In a 55 mm robot joint motor, this part joins the magnet ring to the sun gear. Distances run rearward from the motor side of the wall between gears and motor.

- Magnet ring: 40 mm bore, front face at 0.4, bonded on.
- The wall is 2 mm thick with a 10.5 mm hole. The stator's winding starts at 2.2.
- Ball bearings: 10 × 15 × 4 from 2.4 to 6.4, and 8 × 12 × 3.5 from 13.9 to 17.4. Both are fitted from the rear and tight on this part.
- Encoder disc: 8 mm bore, from 17.4 to 19.3. A fixed sensor begins at 19.8.
- Sun gear: a 6 mm shank enters from the front as far as 11. Its cross dog is 3 mm wide, reaches a radius of 4.5 and ends at 0.
- A 1.5 mm encoder stem runs right through and carries a 5 mm magnet holder at the rear end.
- Torque 1.1 N m at peak; about 6,500 rpm.
- 4,200 a year.

Everything here turns about one axis, so the shaft is turned from 42CrMo4 bar and its bore reamed; only the drive slot is milled.

A thin disc carries the magnets. The wall and the winding leave 2.2 mm between them, so the disc is 1.4 mm thick with 0.4 mm of air on each side. Its rim is 39.94 mm, which leaves a glue gap in the magnet ring.

The journals step down from 10 to 8 mm toward the rear, so the front bearing slides over the rear seat before it is pressed home. Shoulders of 11.4 and 9.2 mm stop the inner rings. Both seats are 0.008 mm oversize.

The 6 mm bore runs right through. It takes the sun's shank in front and clears the 5 mm magnet holder by 0.5 mm all round behind.

A slot 3 mm wide and 1.5 mm deep drives the sun. At 1.1 N m its two flanks bear under 100 MPa, so the bond only has to take up play.

The part in OpenSCAD (millimetres):

```openscad
/* Small rotor shaft. Its web carries the magnets. The sun gear slides into its front, bonded, and is driven by a cross slot; the output encoder's stem passes through.
The motor side of the wall, from which the brief measures, is z = -27 here, and rearward is -z. */

$fn = 96;

BEARING_6700 = [10, 15, 4];  // bore, outside, width
BEARING_MR128 = [8, 12, 3.5];
TIGHT = 0.008;
BOND = 0.06;
LEAD = 0.4;

GEAR_TOP = -14;
GEAR_WALL = 2;
SPIN_GAP = 0.4;
WEB_T = 1.4;
END_TURN = 1.5;
SHIELD_T = 2;
CODE_T = 1.5;
DOG_W = 3;
DOG_DEEP = 1.5;

d = 55;  // housing
gears = 11;  // length of the gear train
stator_d = 37;  // the rotor runs round it
stack = 10;  // of the stator's iron
front_bearing = BEARING_6700;
rear_bearing = BEARING_MR128;
shank = 6;  // of the sun gear

floor_z = GEAR_TOP - gears;  // of the gear case
motor_top = floor_z - GEAR_WALL;
web_top = motor_top - SPIN_GAP;  // of the rotor shaft
hub_top = web_top - WEB_T - 0.6;
iron_top = web_top - WEB_T - SPIN_GAP - END_TURN;
shield_top = iron_top - stack - END_TURN - 0.2;
shield_back = shield_top - SHIELD_T;
shaft_end = shield_back - SPIN_GAP - CODE_T;
rotor_seat = stator_d + 3;

module shaft_profile() {
    front = (front_bearing[0] + TIGHT) / 2;
    rear = (rear_bearing[0] + TIGHT) / 2;
    rim = (rotor_seat - BOND) / 2;
    top = floor_z - 0.5;
    web = web_top - WEB_T;
    rear_shoulder = shield_back + rear_bearing[2];

    polygon([
        [shank / 2, top], [front - LEAD, top], [front, top - LEAD],
        [front, web_top], [rim, web_top], [rim, web + 0.3], [rim - 0.3, web],
        [front + 0.7, web], [front + 0.7, hub_top], [front, hub_top],
        [front, hub_top - 4.4], [rear + 0.6, hub_top - 5.4],
        [rear + 0.6, rear_shoulder], [rear, rear_shoulder],
        [rear, shaft_end + LEAD], [rear - LEAD, shaft_end], [shank / 2, shaft_end]
    ]);
}

difference() {
    rotate_extrude() shaft_profile();

    // cross slot
    translate([-d / 2, -DOG_W / 2, floor_z - 0.5 - DOG_DEEP])
        cube([d, DOG_W, DOG_DEEP + 0.5]);
}
```
